This cover closes the gear end of a servo gearhead and carries its input bearing. We need 400 a year. Measure from its front face, towards the motor.

- A fixed gear, 109.98 mm across, fills the first 16 mm. It has twelve 5.5 mm holes on a 100 mm circle, from 15°, over M5 threads in the housing. A 5 mm dowel at 90° on that circle stands 7 mm beyond it.
- An 88 × 1.5 O-ring seals the gear's rear face.
- Bearing, 25 × 47 × 12: from 18.5 mm, free radially, with 0.1 mm end float, a 0.5 mm shim and a DIN 472 ring.
- Lip seal, 25 × 52 × 7: 36 to 43 mm.
- A 63 mm disc spins up to 14.6 mm, with a 30 mm boss behind it.
- The motor adapter starts at 34.5 mm, with a 76 mm bore 8.5 mm deep, a 72 × 2 O-ring and four 5.5 mm holes on a 64 mm circle at 45°.

Thrust is 260 N; an 8 kg motor hangs behind. Splashes reach it.

The seats and bores share one axis, so the part is turned from 6061-T6 bar. The neck, bearing seat and seal bore are cut in one chucking. Anodising protects it from splashes.

The bearing seat is 47.02 mm, a slip fit, since the bearing must stay free radially. Its thrust goes into a 2.5 mm web, or the other way into the retaining ring. The web's 41 mm bore clears the spinning boss by 5.5 mm.

A 120 mm outside leaves 5 mm of wall round the gear. The twelve screw heads sink into counterbores 5.5 mm deep, which leaves 9 mm of metal under them.

The neck is 75.98 mm across and runs to 43 mm, so it fills the adapter's bore and holds the seal inside. Its end has four M5 threads, 13 mm deep. The groove in it squeezes the 2 mm cord to 1.55 mm. The face groove is 1.1 mm deep for the 1.5 mm cord, and lies inside the screws, which then need no sealing. The dowel's hole is 5.3 mm, because the gear already centres the cover.

The model, in FreeCAD:

```python
"""Rear ring, built from its front face at Z = 0, with Z towards the motor.

Constants ending in _AT or _END count from the gearhead's mounting face, 103.5 mm in front of that face (SEAM_AT).
"""

import math
import FreeCAD as App
import Part
from FreeCAD import Vector

SLIP = 0.02  # pilots, and the input bearing's seat
DOWEL_PLAY = 0.3  # a pilot centres each gear member; its one dowel only clocks it
END_FLOAT = 0.1  # along the axis, of the input bearing
EDGE = 0.4
LEAD_IN = 0.8
MOUTH = 0.3  # of holes and small pieces
PITCH = {4: 0.7, 5: 0.8, 8: 1.25, 10: 1.5, 12: 1.75}
CLEARANCE = {5: 5.5, 8: 9}
COUNTERBORE_D, COUNTERBORE_DEPTH = 9.5, 5.5  # for M5
IN_BEARING_OD = 47
IN_BEARING_W = 12
SEAL_W = 7
IN_SEAL_OD = 52
O_RING_ID = 88
O_GROOVE_W, O_GROOVE_DEPTH = 2, 1.1
SHIM_T = 0.5
BORE_RINGS = {85: (3, 88.5, 3.15, 7.2, 8.6), 47: (1.75, 49.5, 1.85, 4.4, 6.4)}  # DIN 472
BODY_D = 120
CORNER_ANGLE = 45
SEAM_AT = 103.5
SPLINE_D, SPLINE_W, SPLINE_AT = 110, 20, 99.5  # the fixed gear, which centres this ring
SPLINE_END = SPLINE_AT + SPLINE_W
SPLINE_PCD = 100
SPLINE_SCREWS = 12
SPLINE_M = 5
SPLINE_SCREW_START = 180 / SPLINE_SCREWS
SPLINE_DOWEL_D = 5
SPLINE_DOWEL_DEPTH = 8
SPLINE_DOWEL_XY = (0, SPLINE_PCD / 2)
RING_END, NECK_D = 134, 76
RING_L = RING_END - SEAM_AT
RING_RECESS = SPLINE_END - SEAM_AT
RING_WEB_BORE, IN_BEARING_AT, IN_SEAL_AT = 41, 122, 139.5
IN_BEARING_END = IN_BEARING_AT + IN_BEARING_W
NECK_END = IN_SEAL_AT + SEAL_W
NECK_L = NECK_END - SEAM_AT
NECK_GROOVE_D, NECK_GROOVE_AT, NECK_GROOVE_W = 72.9, 141, 2.65
NECK_GROOVE = (NECK_GROOVE_D, NECK_GROOVE_AT - SEAM_AT, NECK_GROOVE_AT + NECK_GROOVE_W - SEAM_AT)
ADAPTER_PCD = 64
ADAPTER_SCREWS = 4
ADAPTER_M = 5
ADAPTER_THREAD = 13
UP, DOWN = Vector(0, 0, 1), Vector(0, 0, -1)


def half_section(*corners):
    """The section of a turned piece, from corners given as (diameter, z)."""
    points = [Vector(d / 2, 0, z) for d, z in corners]
    return Part.Face(Part.makePolygon(points + points[:1]))


def turned(section):
    return section.revolve(Vector(0, 0, 0), UP, 360)


def rims(piece, *places):
    """The round edges about the axis at the places given as (diameter, z)."""
    circles = [e for e in piece.Edges if isinstance(e.Curve, Part.Circle)]
    rounds = [e for e in circles if math.hypot(e.Curve.Center.x, e.Curve.Center.y) < 1e-6]
    return [e for e in rounds
            if any(abs(2 * e.Curve.Radius - d) < 1e-4 and abs(e.Curve.Center.z - z) < 1e-4 for d, z in places)]


def polar_points(radius, count, start, z):
    angles = [math.radians(start + i * 360 / count) for i in range(count)]
    return [Vector(radius * math.cos(a), radius * math.sin(a), z) for a in angles]


def tap_drill(m):
    return round(m - PITCH[m], 1)


def drilled_depth(m, thread):
    return thread + 3 * PITCH[m]


def tapped_hole(m, thread, at):
    """A blind thread and its deeper tap drill, down from the given point."""
    drill = Part.makeCylinder(tap_drill(m) / 2, drilled_depth(m, thread), at, DOWN)
    return chamfered_hole(m, thread, at, DOWN).fuse(drill)


def chamfered_hole(d, depth, at, way):
    """A hole with a lead-in, from the given point along way."""
    hole = Part.makeCylinder(d / 2, depth, at, way)
    return hole.fuse(Part.makeCone(d / 2 + MOUTH, d / 2, MOUTH, at, way))


def ring_groove(sizes, ring_at):
    """Diameter, start and end of the groove for a retaining ring whose front face is at ring_at; it bears on the rear flank."""
    thickness, d, width = sizes[:3]
    return d, ring_at + thickness - width, ring_at + thickness


REAR_RING_AT = IN_BEARING_END + SHIM_T + END_FLOAT
REAR_GROOVE = ring_groove(BORE_RINGS[IN_BEARING_OD], REAR_RING_AT - SEAM_AT)


def groove_section(groove, seat):
    d, start, end = groove
    inside = seat + (seat - d) / 2
    return half_section((inside, start), (d, start), (d, end), (inside, end))


def o_groove_section(face, way):
    floor, outside = face + way * O_GROOVE_DEPTH, O_RING_ID + 2 * O_GROOVE_W
    return half_section((O_RING_ID, face), (outside, face), (outside, floor), (O_RING_ID, floor))


seat, neck = IN_BEARING_OD + SLIP, NECK_D - SLIP  # the bearing only holds what turns in it endways; the motor's shaft centres that
shoulder, seal_stop = IN_BEARING_AT - SEAM_AT, IN_SEAL_AT - SEAM_AT
ring = turned(half_section((SPLINE_D, 0), (BODY_D, 0), (BODY_D, RING_L), (neck, RING_L), (neck, NECK_L), (IN_SEAL_OD, NECK_L),
                           (IN_SEAL_OD, seal_stop), (seat, seal_stop), (seat, shoulder), (RING_WEB_BORE, shoulder),
                           (RING_WEB_BORE, RING_RECESS), (SPLINE_D, RING_RECESS)))
ring = ring.makeChamfer(EDGE, rims(ring, (BODY_D, 0), (BODY_D, RING_L), (seat, seal_stop)))
ring = ring.makeChamfer(LEAD_IN, rims(ring, (SPLINE_D, 0), (neck, NECK_L), (IN_SEAL_OD, NECK_L)))
ring = ring.cut(turned(groove_section(REAR_GROOVE, seat)))
ring = ring.cut(turned(groove_section(NECK_GROOVE, neck)))
ring = ring.cut(turned(o_groove_section(RING_RECESS, 1)))

# Holes for the spline's screws and dowel, and threads for the adapter
holes = []
for at in polar_points(SPLINE_PCD / 2, SPLINE_SCREWS, SPLINE_SCREW_START, RING_L):
    through = Part.makeCylinder(CLEARANCE[SPLINE_M] / 2, RING_L, at, DOWN)
    holes.append(through.fuse(Part.makeCylinder(COUNTERBORE_D / 2, COUNTERBORE_DEPTH, at, DOWN)))
holes.append(chamfered_hole(SPLINE_DOWEL_D + DOWEL_PLAY, SPLINE_DOWEL_DEPTH, Vector(*SPLINE_DOWEL_XY, RING_RECESS), UP))
for at in polar_points(ADAPTER_PCD / 2, ADAPTER_SCREWS, CORNER_ANGLE, NECK_L):
    holes.append(tapped_hole(ADAPTER_M, ADAPTER_THREAD, at))
ring = ring.cut(holes)

result = ring
Part.show(result)
```
